This member closes the tail of a drone's frame between two decks 46 mm apart, and both rear landing legs hang on its back. Measure y from the centre line and z from mid-height.

- Decks: 4.5 mm holes at y = ±58 and ±107, 5 mm ahead of the frame's rear face.
- Each leg: M6 threads at (87.2,-4.0) and (99.7,-0.5), and 6 mm dowels standing out 6.5 mm at (90.1,9.3) and (97.3,-15.7); mirrored for the other leg.
- Battery socket on the front: M4 screws at (±26.5,0). Battery latch on the back: M3 screws at (±9,-8).

The side rails' outer faces are at y = ±114. The battery's space ends 10 mm ahead of the rear face. A hard landing puts 280 N upward on each foot, 107 mm outboard of its leg's root and 74 mm behind it. Washed daily; 800 a year.

The landing load decides this one. At each leg 280 N × 0.107 m makes 30 N m of twist on the bar's face. The dowels are 26 mm apart, so each takes about 1.15 kN if the screws give no help. Over 6 × 6.5 mm that is 30 MPa, easy for 6061-T6. The 74 mm overhang aft pulls the M6 screws with only 0.8 kN.

The bar is 10 mm thick, all the depth there is, and 46 mm high, so a strip sawn from standard plate fits between the decks. Sawn to 228 mm, it ends flush with the rails. Drilling, reaming and tapping are done in a jig, and the bar is anodised.

The dowel holes are reamed right through for a close fit. The M6 screws pass through plain 6.6 mm holes from the front. Socket and latch get threads through the full thickness. M4 threads in both edges, 9 mm long, take the deck screws.

The part in CadQuery (millimetres):

```python
"""Cross bar."""

import math
import cadquery as cq

ARM_Z = 400  # centre line of the arms
SIDES = (-1, 1)
PITCH = {2.5: 0.45, 3: 0.5, 4: 0.7, 5: 0.8, 6: 1, 10: 1.5}  # ISO metric coarse
CLEAR = {2.5: 2.9, 3: 3.4, 4: 4.5, 5: 5.5, 6: 6.6}


def sin(degrees):
    return math.sin(math.radians(degrees))


def cos(degrees):
    return math.cos(math.radians(degrees))


FRAME_H = 46  # the room between the two plates

LEG_R = 90
LEG_SPLAY = 16
REAR_RAKE = 55  # legs against the skids
REAR_KNEE = 276  # where the bends begin
SKID_Y = 200
COLLAR_D = 52
SKID_Z = COLLAR_D / 2
TAIL_X = 176  # rear face of the frame
LEG_DOWEL = 6  # two keep each rear leg from twisting on the cross bar

# from the skid to the rear face of the frame, up the leaning plane of the leg
LEG_RISE = LEG_R * (1 + cos(REAR_RAKE)) + (REAR_KNEE + LEG_R * sin(REAR_RAKE) - TAIL_X) * sin(REAR_RAKE) / cos(REAR_RAKE)


def leg_spot(side, down, across):
    """A point of a rear leg's slanted face, as y and z on the cross bar."""
    rise = LEG_RISE - down
    y = side * (SKID_Y - rise * sin(LEG_SPLAY)) - across * cos(LEG_SPLAY)
    z = SKID_Z + rise * cos(LEG_SPLAY) - side * across * sin(LEG_SPLAY)
    return round(y, 3), round(z, 3) - ARM_Z


RAIL_Y = (100, 114)
BAR_T = 10
CROSS_SCREWS = (58, 107)
SOCKET_SCREWS = (26.5, 400)
LATCH_SCREWS = (9, 392)
END_THREAD = 9

REAR_LEG_SCREWS = [leg_spot(side, 3, across) for side in SIDES for across in (-6.5, 6.5)]
LEG_DOWELS = [leg_spot(side, down, 0) for side in SIDES for down in (-9, 17)]
END_SPOTS = [(0, side * y) for y in CROSS_SCREWS for side in SIDES]

bar = cq.Workplane("XY").box(BAR_T, 2 * RAIL_Y[1], FRAME_H)

# M4 from below and from above, for the screws of both plates, drilled three pitches deeper than the thread
for face in ("<Z", ">Z"):
    bar = (
        bar.faces(face)
        .workplane(origin=(0, 0, 0))
        .pushPoints(END_SPOTS)
        .cboreHole(4 - PITCH[4], 4, END_THREAD, END_THREAD + 3 * PITCH[4])
    )

# through the bar: leg screws and dowels, then the M4 and M3 threads
bar = (
    bar.faces(">X")
    .workplane(origin=(0, 0, 0))
    .pushPoints(REAR_LEG_SCREWS)
    .hole(CLEAR[6])
    .pushPoints(LEG_DOWELS)
    .hole(LEG_DOWEL + 0.05)
    .pushPoints([(side * SOCKET_SCREWS[0], SOCKET_SCREWS[1] - ARM_Z) for side in SIDES])
    .hole(4)
    .pushPoints([(side * LATCH_SCREWS[0], LATCH_SCREWS[1] - ARM_Z) for side in SIDES])
    .hole(3)
)

result = bar
```
